- Closes the far end of a sealed axis body, 170 wide and 84 high. Datum: body centre x 0, bed face z 0.
- Screws: M4 threads in the body at x ±78, z 10 and x ±76.5, z 77, 12 deep.
- Suction: a G1/4 elbow with 8 mm of thread, at x 50, z 51, over a 12 mm passage.
- Cable grommet: an arch 26.6 wide and 21 high, standing at x 50, z 1. Its body is 7 thick; a nose, 1.1 smaller at the sides and top, stands 2 further out. A groove in each side of the nose, 0.8 high at z 14.6, reaches in to 9.8 from the arch's middle. Pulling a cable must not draw it out.
- Sensor nuts, 5.5 square, slide into slots in the body's sides at z 37, up to 5.5 deep, with the plate fitted.
- A strip clamp overhangs the body's end by 1, from z 83.6 up.
- Clean room, visible face. 600 a year.

The elbow's 8 mm thread decides the thickness: 10 mm takes it whole without a boss. I mill the plate from 6061 flat bar, tumble it and anodise it.

The outline stays 0.5 inside the body's sides, so small errors don't make a ledge that stands out. Its top ends at z 83.5, just under the strip clamp.

The grommet's window is cut from both faces. This leaves a ledge 2 thick and 1.1 wide around the nose. The thicker body lies behind the ledge and is trapped against the frame, so a pulled cable only presses it tighter. The outer face is sunk 1. Two nibs on the ledge key the nose. Milling can't cut their roots sharp, so these have a radius of 0.5, for a 1 mm cutter. The silicone nose yields to it. Above each nib the radius takes 0.53 of straight side; top corners of 5.9, like the nose's, would leave only 0.36. The window's are therefore 5.5. That opens a gap of at most 0.15 at the nose's top corners, which the grommet's body covers from behind.

A notch in each side, 7 high and 6.5 deep, leaves the sensor slots open, so sensors can be added without removing the plate.

Counterbores 4.5 deep hide the four M4 heads and leave 5.5 of metal under them. An M4 × 16 then enters the body by 10.5.

The model, in CadQuery:

```python
"""End plate."""

import math
import cadquery as cq

CLEAR = {3: 3.4, 4: 4.5, 5: 5.5, 6: 6.6}
COUNTERBORE = {3: 6.5, 4: 8, 5: 9.5, 6: 11}
END_M = 4
BODY_W = 170
FOOT_OUT_X = 81.5
SLANT_Z = 12
SLOT_Z = 37
DUCT_X = 50
EDGE_R = 4
STRIP_Z = 83.5
PLATE_X, PLATE_Z, PLATE_FOOT_R, END_T = 84.5, 1, 2.5, 10
PLATE_FOOT_X = FOOT_OUT_X - (BODY_W / 2 - PLATE_X)
END_SCREW_HIGH, END_SCREW_LOW = (76.5, 77), (78, 10)
SLOT_NOTCH_W, SLOT_NOTCH_DEEP = 7, 6.5
PORT_X = 50
PORT_Z = 51
PORT_D = 13.16
GROMMET_W, GROMMET_H, GROMMET_R, GROMMET_LEAN, GROMMET_RIM = 26.6, 21, 7, 3.5, 1.1
GROMMET_SINK, GROMMET_LEDGE = 1, 2
BIG_CABLE_H = 13.6
NIB_W = 0.8
NIB_X = 9.8
NIB_ROOT_R = 0.5  # for a 1 mm cutter
WINDOW_R = 5.5  # the ledge's top corners, tighter than the nose's to leave room for the nibs' upper roots
SIDES = (-1, 1)
LOW_SCREWS, HIGH_SCREWS = ([(s * x, z) for s in SIDES] for x, z in (END_SCREW_LOW, END_SCREW_HIGH))


def across(y, x=0, z=0):
    """The plane of a cross-section at y: x to the right, heights upward; it extrudes toward -y, where the body lies."""
    return cq.Workplane("XZ", origin=(x, y, z))


def both_sides(half):
    """A symmetric outline from its right half, which is listed upward."""
    return [*half, *[(-x, *rest) for x, *rest in reversed(half)]]


def head_room(m):
    return m + 0.5


def grommet_outline(inset=0):
    """The arch of the cable outlet, standing on y = 0; the inset one has the two nibs that key the grommet."""
    half, high = GROMMET_W / 2 - inset, GROMMET_H - inset
    top = (half - high * math.tan(math.radians(GROMMET_LEAN)), high)
    points = both_sides([(half, 0), top])
    arch = cq.Sketch().polygon([*points, points[0]]).vertices(">Y").fillet(WINDOW_R if inset else GROMMET_R).reset()
    if inset:
        nibs = both_sides([(half, BIG_CABLE_H)])
        arch = arch.push(nibs).slot(2 * (half - NIB_X) - NIB_W, NIB_W, mode="s").reset()
    return arch


foot, top = (PLATE_FOOT_X, PLATE_Z), (PLATE_X, STRIP_Z)
arch, ledge = grommet_outline(), grommet_outline(GROMMET_RIM)

plate = (
    across(END_T)
    .polyline(both_sides([foot, (PLATE_X, SLANT_Z), top]))
    .close()
    .extrude(END_T)
    .edges("|Y and >Z")
    .fillet(EDGE_R)
    .edges("|Y and <Z")
    .fillet(PLATE_FOOT_R)
)

# the sensors' nuts go in here
notches = (
    across(END_T)
    .pushPoints(both_sides([(PLATE_X, SLOT_Z)]))
    .slot2D(2 * SLOT_NOTCH_DEEP, SLOT_NOTCH_W)
    .extrude(END_T)
)
plate = plate.cut(notches)

window = across(END_T, DUCT_X, PLATE_Z).placeSketch(ledge).extrude(END_T)
nib_z = PLATE_Z + BIG_CABLE_H
for s in SIDES:  # round the two roots of each nib
    roots = cq.selectors.BoxSelector(
        (DUCT_X + s * (NIB_X + NIB_W), 1, nib_z - NIB_W), (DUCT_X + s * GROMMET_W / 2, END_T - 1, nib_z + NIB_W)
    )
    window = window.edges(roots).fillet(NIB_ROOT_R)
plate = plate.cut(window)
seat = END_T - GROMMET_SINK - GROMMET_LEDGE
for y, deep in ((END_T, GROMMET_SINK), (seat, seat)):  # a rebate from each face leaves the ledge
    plate = plate.cut(across(y, DUCT_X, PLATE_Z).placeSketch(arch).extrude(deep))

plate = (
    plate.copyWorkplane(cq.Workplane("ZX", origin=(0, END_T, 0)))
    .pushPoints([(z, x) for x, z in LOW_SCREWS + HIGH_SCREWS])
    .cboreHole(CLEAR[END_M], COUNTERBORE[END_M], head_room(END_M))
    .pushPoints([(PORT_Z, PORT_X)])
    .hole(PORT_D)  # G1/4 port
)

result = plate
```
